- Needed: 800,000 a year, eight for each small quadcopter.
- Job: holds one folding rotor blade to the motor's bell, and lets it swing freely about the screw's axis.
- Datum: the bell's top face, z = 0; mm.
- Bell: a bridge 2.4 thick, tapped M1.6 x 0.35 right through, with the first 0.5 relieved to 1.7. Motor windings lie below, so nothing may come out underneath.
- Blade hub: hole 2.54 across through a floor 2.0 thick; above the floor a well 3.9 across, up to 3.9 from the hub's underside.
- Load: at 16,000 rpm the blade pulls 80 N sideways, at about half the floor's height.
- The owner changes blades with a small key. Used outdoors.

The blade must stay loose however hard the screw is tightened, so the screw needs a shoulder that seats on the bell. The shoulder is 2.4 across and 2.14 high, which leaves the 2.0 floor 0.14 of play.

The head is 3.6 across and 1.2 high. It drops into the hub's well and ends below its rim. A 1.5 hexagon socket, 1.0 deep, takes the key.

The threaded end is 2.4 long, just the thickness of the bridge. Its weakest place is the thread's core, 1.17 across, where the bell's thread begins 0.5 down. Taking no help from the seat, 80 N acting 1.57 above that bends it with about 800 MPa. Boron steel 23MnB4, hardened to class 10.9, yields at 940. That is close, so the shoulder must be tightened home to share the load.

Nothing in the screw's shape keeps it tight while the rotor shakes it, and a screw that works loose lets its blade fly off. So it is set with low-strength thread-locking compound, fresh at every change of blades. A thin smear goes on the half of the thread next to the shoulder, never into the hole, so that none comes out over the windings.

At this volume the screw is headed from wire and its thread rolled, with no metal cut away. Bare, this steel rusts outdoors. Once hardened, the screw is therefore plated with zinc-nickel, at most 0.004 thick so that the thread still enters the bell, and baked to drive out hydrogen. The plating adds up to 0.016 to the thread's pitch diameter; rolled to 6g, the thread has at least 0.019 to spare there. The model below has the sizes before plating.

The part in OpenSCAD (millimetres):

```openscad
// Blade screw. Its shoulder seats on the bell at z = 0 and leaves the blade free.

$fn = 96;
eps = 0.01;

HUB_FLOOR = 2.0;
HUB_PLAY = 0.07;

// Sizes before plating with zinc-nickel, 0.004 at most. Set with low-strength thread-locking compound
BLADE_SCREW_HEAD = 3.6;
BLADE_SCREW_HIGH = 1.2;
BLADE_SCREW_SHOULDER = 2.4;
BLADE_SCREW_THREAD = 1.6;
BLADE_SCREW_PITCH = 0.35;
BLADE_SCREW_LENGTH = 2.4;

head = BLADE_SCREW_HEAD / 2;
shoulder = BLADE_SCREW_SHOULDER / 2;
neck = HUB_FLOOR + 2 * HUB_PLAY;
tip = -BLADE_SCREW_LENGTH;
top = neck + BLADE_SCREW_HIGH;
blank = (BLADE_SCREW_THREAD - 0.65 * BLADE_SCREW_PITCH) / 2;
end = -BLADE_SCREW_PITCH;

BLADE_SOCKET = [1.5, 1.0];  // hexagon across flats, depth

module blade_screw_profile(shank) {
    polygon([
        [0, tip],
        [blank - 0.1, tip],
        [shank / 2, tip + 0.2],
        [shank / 2, end],
        [blank, end],
        [blank, 0],
        [shoulder, 0],
        [shoulder, neck],
        [head, neck],
        [head, top - 0.25],
        [head - 0.25, top],
        [0, top]
    ]);
}

module screw() {
    difference() {
        rotate_extrude()
            blade_screw_profile(BLADE_SCREW_THREAD);
        translate([0, 0, top - BLADE_SOCKET[1]])
            cylinder(r = BLADE_SOCKET[0] / 2 / cos(30), h = BLADE_SOCKET[1] + eps, $fn = 6);
    }
}

screw();
```
